Thermocouples hang from the roof of a reflow oven's chamber, each in a thin steel tube. This bush fixes the tube to the roof. Heights are from the roof's top face, on the tube's axis.
- Roof: sheet 0.5 mm thick with a 6.4 mm hole. Below it go an M6 washer of 1.6 mm and a thin nut of 3 mm.
- Tube: 3 mm outside, 2 mm bore, 44 mm long, upright, from 28 mm below the datum to 16 mm above.
- The tube's height is set at assembly and then fixed for good, from above, before the insulation goes on.
- Insulation: 12 mm thick, with a 12 mm hole round the bush. Nothing but the tube and its lead may stand out above it.
- Load: the weight of the tube and sensor, a few grams.
- Air to 240 °C with flux fumes.
- 6,000 a year, two for each oven.

The tube has to slide until its height is right and then stay there at 240 °C, where plastic ferrules or soft solder would fail. I therefore crimp it. Above the collar the bush has a neck 6 mm long and 4.6 mm across; with the 3.1 mm bore that leaves a wall of 0.75 mm to squeeze onto the tube. The neck is on top, where the crimping tool can reach it. A bore of 3 mm would be exactly as wide as the tube and leave it no play to slide, so I make it 0.1 mm wider; the crimp closes that gap.

The collar is 10 mm across, so it rests on 1.8 mm of roof all round the 6.4 mm hole and still fits the insulation's 12 mm opening. Collar and neck end at 8.5 mm, below the insulation's top.

Below the collar is a 6 mm shank with an M6 thread. Sheet, washer and nut take 5.1 mm. The first 1.5 mm below the collar is relieved to 4.6 mm, so that the collar seats flat; the nut starts at 2.1 mm and is on full thread.

It is a round part with a bore and a thread, so I turn it from bar. Stainless 303 cuts freely and withstands the fumes.

The model, in build123d:

```python
"""Sensor bush. M6 below the collar; the neck above it is crimped on the sensor tube."""

from build123d import *

ON = (Align.CENTER, Align.CENTER, Align.MIN)
UNDER = (Align.CENTER, Align.CENTER, Align.MAX)
HOLDER_D, HOLDER_PLAY = 3, 0.1  # the tube slides until the neck is crimped
BUSH_D = 6
BUSH_HEAD = 10
BUSH_HEAD_H = 2.5
BUSH_L = 6
BUSH_NECK = 4.6
BUSH_NECK_L = 6
BUSH_CHAMFER, BUSH_RELIEF = 0.6, 1.5

with BuildPart() as bush:
    Cylinder(BUSH_D / 2, BUSH_L, align=UNDER)
    chamfer(bush.edges().group_by(Axis.Z)[0], BUSH_CHAMFER)
    with BuildSketch():  # thread relief
        Circle(BUSH_HEAD / 2)
        Circle(BUSH_NECK / 2, mode=Mode.SUBTRACT)
    extrude(amount=-BUSH_RELIEF, mode=Mode.SUBTRACT)
    Cylinder(BUSH_HEAD / 2, BUSH_HEAD_H, align=ON)
    Cylinder(BUSH_NECK / 2, BUSH_HEAD_H + BUSH_NECK_L, align=ON)
    Hole((HOLDER_D + HOLDER_PLAY) / 2)

result = bush.part
```
